Three upright limbs of a 50 Hz transformer core, 550 mm apart, need a magnetic path across their feet. Each limb is a stack of sheets, 236 mm deep, symmetrical about its middle plane: 220 mm wide out to 65 mm from that plane, then 200 to 79, 180 to 91, 150 to 103, 120 to 112 and 90 to 118 mm. The flux gives 15.4 V a turn, and idle loss matters for decades. The sheets are laid on a table with two 10 mm pins, 275 mm either side of the middle. Boards clamp the two faces, and the limbs stand up from the yoke. We build 300 cores a year.

In a three-limb core the yoke carries the same flux as a limb, so it gets the same six steps. With 435 cm² of net steel, 15.4 V a turn means 1.59 T.

Grain-oriented steel has its low loss only along the sheet, so the corners are mitred at 45 degrees; with square butts the flux would cross the grain. The middle limb enters a V that reaches to half the yoke's width.

A mitre that ran straight through the stack would be one long air gap. The joints therefore shift by 5 to either side from one book of sheets to the next, and overlap by 10.

A book is two sheets, about 0.6, through the whole stack. Books of 13, and of 26 in the middle if two halves met there with the same shift, would be over forty and over eighty sheets at 0.3 each; the flux of the inner ones would have to cross many others to get round its gap, which raises the idle loss. One book therefore lies astride the middle plane, a sheet on either side, and the shifts alternate outward from it. The limbs, and the upper yoke with them, need the same 393 books, shifted in step with these; that is asked of their designers.

The sheets are sheared, with two 10 holes for the table's pins. Their tips are cropped, so that the widest packet is 1,320 long. The yoke weighs about 350 kg.

The model, in CadQuery:

```python
"""Lower yoke."""

import cadquery as cq

PITCH = 550
STEPS = ((220, 65), (200, 79), (180, 91), (150, 103), (120, 112), (90, 118))  # sheet width, half stack
BOOK_T, STEP_LAP = 0.6, 10  # a book is two sheets
STACK_HOLE_D, STACK_HOLE_PITCH = 10, PITCH  # for the pins of the stacking table


def upright(y):
    """The x-z plane at y; its normal points to the front."""
    return cq.Workplane("XZ", origin=(0, y, 0))


BOOKS = []  # from the middle of the stack outward; the first lies astride the middle, and its other half is mirrored
for (width, outer), inner in zip(STEPS, (-BOOK_T / 2, *(depth for _, depth in STEPS))):
    count = round((outer - inner) / BOOK_T)
    BOOKS += [(width, inner + (outer - inner) * (n + 1) / count) for n in range(count)]
outline = lambda h, s: [(-PITCH - h - s, -h), (PITCH + h + s, -h), (PITCH - h + s, h), (s + h, h), (s, 0), (s - h, h), (h - s - PITCH, h)]
length = 2 * PITCH

part = cq.Workplane()
for k, ((width, depth), start) in enumerate(zip(BOOKS, (0, *(depth for _, depth in BOOKS)))):
    blank = upright(-start).rect(length + width, width).extrude(depth - start)
    book = (
        upright(-start)
        .polyline(outline(width / 2, (-1) ** k * STEP_LAP / 2))
        .close()
        .extrude(depth - start)
        .intersect(blank)
    )
    part = part.add(book)
part = part.combine().mirror("XZ", union=True)  # so many books are joined faster all at once

holes = (
    upright(0)
    .rarray(STACK_HOLE_PITCH, 1, 2, 1)
    .circle(STACK_HOLE_D / 2)
    .extrude(STEPS[-1][1] + 1, both=True)
)

result = part.cut(holes)
```
